The owner empties a robot's dust box, 212 mm wide, through this door and should see through it how full the box is. Positions are from the hinge axis. Two 2.5 mm pins lie on it, 78 mm to each side of the middle, each held by lugs with a 6.8 mm gap between them. The box's rear wall is 74.5 mm behind, and the space ends at 78.8 mm. A foam gasket between door and rim must be squeezed until the door's underside is 2 mm above the axis; a lid leaves room up to 4.5 mm. On the rear wall a nose, 18 mm wide and 0.8 mm proud, has its catching edge 4.6 mm below the axis. Under the nose, a filter reaches up to 6.7 mm below the axis. The box's walls are 1.8 mm thick, and inside them two stops for the door end 0.6 mm below the axis. In front, a fixed strip begins 4.7 mm ahead of the axis and rises 4 mm above it; the open door leans on its edge. The door opens 99 degrees by hand. With the inlet blocked, 6,000 Pa pulls it inward. A year's need is 300,000.

A clear grade of ABS shows the dust and is tough enough for a moulded-in latch. The plate is 2 mm thick, which leaves 0.5 mm under the lid. Across a span of about 68 mm, 6,000 Pa bends it to roughly 5 MPa and 1 mm inward, which presses it onto its gasket.

Two knuckles, 6.2 mm wide with 2.7 mm bores, turn freely on the pins. The plate is slotted round the lugs so that it can swing.

The latch is a tongue 12 mm wide and 1.05 mm thick that hangs behind the rear wall. It overlaps the nose by 0.4 mm. Bending over 7 mm, it strains 1.5 × 1.05 × 0.4 / 49 = 1.3 %, which ABS stands repeatedly. Its ramped back lets go when the door is lifted, so there is no separate key to press.

A recess 44.6 mm wide and a short tab over the rear wall give the fingers a hold. A lip 2.6 mm deep centres the door in the box and lands on the two stops, which limit the gasket's squeeze.

The part in OpenSCAD (millimetres):

```openscad
// Box door, drawn shut: +y is forward, z up. The hinge axis runs along x at y = -16.5, z = 71.2.

$fn = 96;
eps = 0.01;

SIDES = [1, -1];  // right, left
WALL = 2.0;
DRAFT = 0.6;
PIN_BORE = 2.7;

BOX = [-106, 106, -91, 4.5];
BOX_RIM = 73.2;
DOOR_AXIS = [-16.5, 71.2];
DOOR_HINGE_X = 78;
DOOR_KNUCKLE = 6.2;

DOOR_CATCH = 66.6;
DOOR_LIP = BOX_RIM - 2.6;

x0 = BOX[0];
x1 = BOX[1];
y0 = BOX[2];
y = DOOR_AXIS[0];
z = DOOR_AXIS[1];
top = BOX_RIM + WALL;
hinges = [DOOR_HINGE_X, -DOOR_HINGE_X];

// From and to, along x, of the lugs that hold the pins, on both sides of each of the door's knuckles.
function door_lugs(play = 0) = [
    for (x = hinges, s = SIDES)
        [x + s * (DOOR_KNUCKLE / 2 + 0.3 - play), x + s * (7 + play)]
];

module rect(xa, xb, ya, yb, radius = 0) {
    if (radius > 0)
        offset(r = radius)
            rect(xa + radius, xb - radius, ya + radius, yb - radius);
    else
        translate([min(xa, xb), min(ya, yb)])
            square([abs(xb - xa), abs(yb - ya)]);
}

// An outline in (y, z), drawn along x.
module along_x(xa, xb) {
    translate([xa, 0, 0])
        rotate([90, 0, 90])
            linear_extrude(xb - xa)
                children();
}

// A block from level za down to zb, narrowing by the draft.
module block(width, depth, at, za, zb) {
    inset = (za - zb) * tan(DRAFT);
    translate([at[0], at[1], za])
        mirror([0, 0, 1])
            linear_extrude(za - zb, scale = [1 - 2 * inset / width, 1 - 2 * inset / depth])
                square([width, depth], center = true);
}

// A block with rounded corners from level za down to zb, narrowing by the draft.
// It starts eps above za, on the same slope.
module tray(xa, xb, ya, yb, radius, za, zb, draft) {
    hull()
        for (cx = [xa + radius, xb - radius], cy = [ya + radius, yb - radius])
            translate([cx, cy, zb])
                cylinder(h = za - zb + eps,
                         r1 = radius - (za - zb) * tan(draft),
                         r2 = radius + eps * tan(draft));
}

module plate() {
    translate([0, 0, BOX_RIM])
        linear_extrude(WALL)
            difference() {
                union() {
                    intersection() {
                        rect(x0, x1, y0, 0, 4);
                        rect(x0 - 1, x1 + 1, y0 - 1, y + 2);
                    }
                    rect(-12, 12, y0 - 2.6, y0 + 1);
                }
                for (lug = door_lugs(0.3))
                    rect(lug[0], lug[1], y - 3.6, 0);
                // Slot behind the latch
                rect(-6.2, 6.2, y0 - 1.15, y0 + 0.1);
            }
}

module knuckle(x) {
    intersection() {
        along_x(x - 9, x + 9)
            hull() {
                translate(DOOR_AXIS) circle(3);
                translate([y - 3, BOX_RIM + 0.4]) circle(0.4);
                translate([y + 1.2, BOX_RIM + 0.4]) circle(0.4);
            }
        block(DOOR_KNUCKLE, 12, [x, y], top, z - 4);
    }
}

module lip() {
    translate([0, 0, DOOR_LIP])
        linear_extrude(BOX_RIM - DOOR_LIP + eps)
            intersection() {
                difference() {
                    rect(x0 + 2.2, x1 - 2.2, y0 + 2, 0, 2.2);
                    rect(x0 + 3.4, x1 - 3.4, y0 + 3.2, 10, 1);
                }
                rect(x0, x1, y0, y - 8);
            }
}

module latch() {
    intersection() {
        along_x(-9, 9)
            translate([y0, 0])
                polygon([
                    [-2.2, BOX_RIM + eps],
                    [-2.2, BOX_RIM],
                    [-2.1, DOOR_CATCH - 1.7],
                    [-1.2, DOOR_CATCH - 1.7],
                    [-0.4, DOOR_CATCH - 0.6],
                    [-0.4, DOOR_CATCH - 0.35],
                    [-1.1, DOOR_CATCH + 0.15],
                    [-1.15, BOX_RIM],
                    [-1.15, BOX_RIM + eps]
                ]);
        block(12, 19, [0, -89.5], BOX_RIM + eps, 60);
    }
}

difference() {
    union() {
        plate();
        for (x = hinges)
            knuckle(x);
        // Locating lip, finger recess, and a latch whose ramped back lets go when the door is lifted
        lip();
        tray(-24, 24, y0 + 3, y0 + 18, 3, BOX_RIM, BOX_RIM - 4, 3);
        latch();
    }
    for (x = hinges)
        along_x(x - 4, x + 4)
            translate(DOOR_AXIS)
                circle(d = PIN_BORE);
    tray(-22.3, 22.3, y0 + 4.7, y0 + 16.3, 1.5, top, BOX_RIM - 2.3, 3);
}
```
